Each of four hard-chromed bars, ground to 44.94 mm, slides through the fixed platen of a moulding machine, 202 mm at up to 140 mm/s and about 150 times an hour, and needs a greased guide there. The platen is 90 mm thick with a 55 mm bore; a wiper 7 mm high fills the top of that bore, and the underside has two M5 threads, 34 mm either side of the bar's axis. Grease can only come from below, by an M6 elbow nipple whose head swings 12 mm round its thread; the clamp force passes along the bar, so allow only 1.5 kN sideways, a quarter of the moving weight, and plan for 1,200 guides a year.

Slow sliding on a chromed bar with grease suits tin bronze, so I turn the bush from CuSn12 tube. Seat, bore and grooves are cut in one chucking, which keeps them concentric.

- **82 mm in the platen.** That leaves 8 mm for the wiper. Even on this length alone, the pressure is 1,500 N / (45 x 82) mm², about 0.4 N/mm².
- **Press fit.** The seat is 55.04 mm. The bore is made 45.04 mm, because it closes as the bush goes in, and ends with about 0.06 mm of play.
- **Flange 80 mm across, 22 mm thick.** Two M5 screws hold it. The nipple enters it 15 mm below the platen, so its head swings 3 mm clear.
- **Grease path.** A ring groove at the nipple feeds a spiral of four turns, 3 mm wide, which ends in a second ring below the wiper. Without the spiral, only the bar's motion would carry grease up the bore.

The model, in CadQuery:

```python
"""Tie bar bush."""

import cadquery as cq

PRESS = 0.04
CLEAR = {4: 4.5, 5: 5.5, 6: 6.6, 8: 9, 10: 11, 12: 13.5, 16: 17.5, 20: 22}  # ISO 273
WIPERS = {25: (33, 5), 28: (36, 5), 45: (55, 7), 50: (58, 5), 180: (195, 9)}


def groove(d, floor, low, high):
    """Corners of a groove in a profile."""
    return [(d, low), (floor, low), (floor, high), (d, high)]


def turned(*profile):
    """Revolves corners (diameter, z)."""
    return (
        cq.Workplane("XZ")
        .polyline([(d / 2, z) for d, z in profile])
        .close()
        .revolve(360, (0, 0, 0), (0, 1, 0))
    )


BAR_D = 45
BUSH_D, BUSH_L, BUSH_FLANGE_D, BUSH_FLANGE_T = WIPERS[BAR_D][0], 82, 80, 22
BUSH_NIPPLE = -BUSH_FLANGE_D / 2, 0, -15  # its head swings 3 clear of the platen
GREASE_D, GREASE_W, GREASE_LEAD, GREASE_TURNS = 47, 3, 20, 4  # a spiral leads from the nipple's ring groove to a second one under the wiper
GREASE_RINGS = BUSH_NIPPLE[2] + GREASE_TURNS * GREASE_LEAD, BUSH_NIPPLE[2]
BUSH_HOLES = [(0, 68 / 2), (0, -68 / 2)]


def grease_turn():
    path = cq.Wire.makeHelix(GREASE_LEAD, GREASE_LEAD, GREASE_D / 2)
    return (
        cq.Workplane("XZ")
        .center(GREASE_D / 2 - 1, 0)
        .rect(2, GREASE_W)
        .sweep(path, isFrenet=True)
    )


def bush_blank():
    d, bore, low = BUSH_D + PRESS, BAR_D + PRESS, -BUSH_FLANGE_T  # the bore closes as the bush is pressed in
    grease = [p for z in GREASE_RINGS for p in groove(bore, GREASE_D + 0.5, z + 3.5, z - 3.5)]
    return turned(
        (BAR_D + 1, low),
        (BUSH_FLANGE_D - 1, low),
        (BUSH_FLANGE_D, low + 0.5),
        (BUSH_FLANGE_D, 0),
        (d, 0),
        (d, BUSH_L - 2),
        (d - 1, BUSH_L),
        (BAR_D + 2, BUSH_L),
        (bore, BUSH_L - 1),
        *grease,
        (bore, low + 0.5),
    )


blank, spiral = bush_blank(), grease_turn()
screw_holes = cq.Workplane("XY").pushPoints(BUSH_HOLES).circle(CLEAR[5] / 2).extrude(-BUSH_FLANGE_T)
nipple_hole = cq.Workplane("YZ", origin=BUSH_NIPPLE).circle(6 / 2).extrude(BUSH_FLANGE_D / 2)

bush = blank.cut(screw_holes).cut(nipple_hole)
for k in range(GREASE_TURNS):
    bush = bush.cut(spiral.translate((0, 0, BUSH_NIPPLE[2] + k * GREASE_LEAD)))

result = bush
```
